We need the removable cover over the battery and electronics bay of a delivery drone, 60 a year.

Datum: x forward from the rotors' middle, y to the left. The opening in the body's back runs from x −188.4 to 200.4 and y ±89.4, with 14.4 mm corner radii. The cover continues the body's doubly curved surface, which is supplied. The body's skin is 1.2 mm ASA, painted white. A ledge under the opening reaches 6 mm inside the cover's edge and carries a foam seal. M3 threads wait under (179, ±66), (42, ±62) and (−179, ±75), square to the surface; each screw has a bonded sealing washer, 7 mm across, under its head. A stub aerial with a 5 mm stem stands at (−161, 0).

In cruise the air sucks the cover up with 500 Pa. A separate rib, bonded underneath, will stiffen it. Sun, light rain, −5 to 40 °C.

The cover has to lie flush with its neighbour and stand sun and rain, so it is the same 1.2 mm ASA sheet, formed over a tool with the body's surface. Sixty a year suit a simple forming tool and a router.

The outline is 388 × 178 mm with 14 mm corners, which leaves a 0.4 mm gap all round. The edge is plain: it lies over the ledge and its seal, so it needs no flange, and the sheet comes straight off its tool.

Suction lifts 0.388 × 0.178 × 500 = 35 N, or about 6 N for each of the six screws. Their holes are 3.4 mm, drilled square to the surface so that the sealing washers under the heads sit flat on a curved skin. The holes lie inside the foam seal, so these washers keep the rain out there. The aerial's hole is 5.2 mm. Stiffness is left to the bonded rib; a sheet thick enough to do without it would stand proud of the skin beside it.

CAD program (build123d, mm):

```python
"""Top cover."""

import math
from bisect import bisect
from collections import namedtuple
from functools import cache
from itertools import pairwise
from build123d import *

SKIN = 1.2
RIM_BOND = 0.19
CHORD_Z = 339
ROOT_Y = 338
BODY_ROWS = (
    (0, 390, -340, 106, -50, 112, -20, 1),
    (40, 376, -337, 102, -48, 110, -18, 1),
    (70, 345, -330, 95, -43, 107, -12, 0.9),
    (92, 305, -321, 86, -38, 103, 0, 0.7),
    (112, 252, -308, 73, -32, 96, 15, 0.5),
    (130, 211, -294, 60, -28, 88, 30, 0.3),
    (150, 195, -275, 49, -24, 80, 45, 0.15),
    (180, 187, -248, 42, -20, 75, 60, 0.05),
    (230, 186, -216, 40, -16, 74, 72, 0),
    (280, 188, -199, 40, -14, 74, 74, 0),
    (ROOT_Y, 190, -193, 40, -14, 74, 74, 0),
)
TOP_COVER = (-188, 200, 89, 14, ((179, 66), (42, 62), (-179, 75)))  # x of both ends, half width, corner radius, places of the screws on one side
AERIAL_X = -161
AERIAL_D = 5


def rod(start, way, d, length):
    return Solid.make_cylinder(d / 2, length, Plane(start, z_dir=way))


def side_plane(y):
    """x forward and z up, at y; what is extruded from it grows toward -y."""
    return Plane((0, y, 0), x_dir=(1, 0, 0), z_dir=(0, -1, 0))


def spaced(start, end, count):
    return [start + (end - start) * k / count for k in range(count + 1)]


def pairs(places):
    """Each place and its twin on the other side."""
    return [(x, side * y) for x, y in places for side in (1, -1)]


@cache
def bending(rows):
    """Second derivatives of the fair curves (natural splines) through each column of the rows."""
    steps = [b[0] - a[0] for a, b in pairwise(rows)]
    columns = []
    for c in range(1, len(rows[0])):
        rates = [(b[c] - a[c]) / h for (a, b), h in zip(pairwise(rows), steps)]
        carry, value = [0.0], [0.0]
        for (g, h), (p, q) in zip(pairwise(steps), pairwise(rates)):
            pivot = 2 * (g + h) - g * carry[-1]
            value.append((6 * (q - p) - g * value[-1]) / pivot)
            carry.append(h / pivot)
        second = [0.0]
        for k, v in zip(carry[::-1], value[::-1]):
            second.append(v - k * second[-1])
        columns.append(second[::-1])
    return columns


@cache
def row_at(rows, station):
    """The sizes at a station between the rows."""
    k = min(max(bisect([r[0] for r in rows], station) - 1, 0), len(rows) - 2)
    step = rows[k + 1][0] - rows[k][0]
    b = (station - rows[k][0]) / step
    a = 1 - b
    return [a * low + b * high + ((a ** 3 - a) * m[k] + (b ** 3 - b) * m[k + 1]) * step ** 2 / 6
            for low, high, m in zip(rows[k][1:], rows[k + 1][1:], bending(rows))]


def both_sides(rows):
    return (*((-r[0], *r[1:]) for r in rows[:0:-1]), *rows)


Foil = namedtuple("Foil", "rows chord bond skin bed")  # its rows, the height of its chord at y, the glue line in its trailing edge, its skins' thickness, and the elastic bed under them
Skin = namedtuple("Skin", "point side plane")  # point(station, u) in plane(station); side 1 if u runs anticlockwise
BODY = Foil(both_sides(BODY_ROWS), lambda y: CHORD_Z, RIM_BOND, SKIN, 0)


def foil_height(foil, x, y, side):
    """Height of an aerofoil's back (side 1) or belly (side -1). Its trailing edge is two skins and a glue line thick."""
    nose, tail, back, belly, back_x, belly_x, share = row_at(foil.rows, y)
    crest, crest_x = (back, back_x) if side > 0 else (belly, belly_x)
    if x < crest_x:
        edge = side * (foil.skin * (1 - 0.1 * share ** 2 * (side > 0)) + foil.bond / 2) * math.hypot(1, foil.chord(y + 0.5) - foil.chord(y - 0.5))
        t, reflex = (crest_x - x) / (crest_x - tail), 0.5 + share * (-0.5 if side > 0 else 0.9)
        return foil.chord(y) + crest + (edge - crest) * t * t * (1 + reflex * (1 - t))
    round_nose = math.sqrt(max(1 - ((x - crest_x) / (nose - crest_x)) ** 2, 0))
    point = (1 - share) * (1 - (back - belly) / 2 / abs(crest)) + share * (0.45 if side > 0 else 0.32)
    return foil.chord(y) + crest * round_nose * (1 - point + point * round_nose)


def foil_skin(foil, side):
    """One face of an aerofoil, from its leading edge (u = 0) to its trailing edge (u = 1)."""
    def point(y, u):
        nose, tail = row_at(foil.rows, y)[:2]
        x = nose + (tail - nose) * (1 - math.cos(u * math.pi / 2))
        return complex(x, foil_height(foil, x, y, side))

    return Skin(point, side, side_plane)


def sunk(skin, station, u, depth):
    """The point that lies a depth under a skin, in the plane of its station."""
    along = skin.point(station, u + 1e-4) - skin.point(station, u - 1e-4)
    inward = along / abs(along) * 1j * skin.side
    drift = ((skin.point(station + 0.2, u) - skin.point(station - 0.2, u)) / inward).real / 0.4
    return skin.point(station, u) + inward * depth * math.hypot(1, drift)


def skin_plane(foil, x, y, side):
    """The plane that touches a skin, looking out."""
    lean_x, lean_y = (foil_height(foil, x + dx, y + dy, side) - foil_height(foil, x - dx, y - dy, side) for dx, dy in ((0.5, 0), (0, 0.5)))
    return Plane((x, y, foil_height(foil, x, y, side)), x_dir=(1, 0, lean_x), z_dir=Vector(-lean_x, -lean_y, 1) * side)


def net(skin, stations, depth, start, end):
    """Rows of points on a skin, or a depth under it."""
    planes = [skin.plane(station) for station in stations]
    return [[plane.from_local_coords((p.real, p.imag)) for p in (sunk(skin, station, u, depth) for u in spaced(start, end, 36))]
            for station, plane in zip(stations, planes)]


def lofted(*nets):
    """The solid between two nets of points."""
    a, b = (Face.make_surface_from_array_of_points(points, 0.025, min_deg=3, max_deg=3) for points in nets)
    return Solid(Shell([a, b, *(Face.make_surface_from_curves(p, q) for p, q in zip(a.edges(), b.edges()))])).fix()


def stations(start, end, step=7):
    return spaced(start, end, max(round(abs(end - start) / step), 24))


def layer(skin, first, last, top, bottom, start=0.001, end=1.0):
    """The sheet that lies between two depths under a skin."""
    return lofted(*(net(skin, stations(first, last), depth, start, end) for depth in (top, bottom)))


def window(corners, radius=1.6, low=0, high=500):
    """An upright opening with the corners that a router leaves."""
    with BuildPart() as opening:
        with BuildSketch(Plane.XY.offset(low)) as plan:
            Polygon(*corners, align=None)
            fillet(plan.vertices(), radius)
        extrude(amount=high - low, dir=(0, 0, 1))
    return opening.part


def oblong(x0, x1, y0, y1):
    return [(x0, y0), (x1, y0), (x1, y1), (x0, y1)]


def cover_plan(cover, grow):
    """A cover's outline, grown all round, as an upright solid."""
    rear, front, half, radius, _ = cover
    return window(oblong(rear - grow, front + grow, -half - grow, half + grow), radius + grow)


def cover_seats(cover, side):
    return [skin_plane(BODY, x, y, side) for x, y in pairs(cover[4])]


def through(seat, d, depth=6):
    """A hole square to a skin."""
    return rod(seat.origin + seat.z_dir * 2, -seat.z_dir, d, depth + 2)


def cover_layer(side, top, bottom):
    return layer(foil_skin(BODY, side), -100, 100, top, bottom, 0.2, 0.92)


with BuildPart() as cover:
    add(cover_layer(1, 0, SKIN))
    add(cover_plan(TOP_COVER, 0), mode=Mode.INTERSECT)
    add([through(seat, 3.4) for seat in cover_seats(TOP_COVER, 1)], mode=Mode.SUBTRACT)
    add(through(skin_plane(BODY, AERIAL_X, 0, 1), AERIAL_D + 0.2), mode=Mode.SUBTRACT)

result = cover.part
```
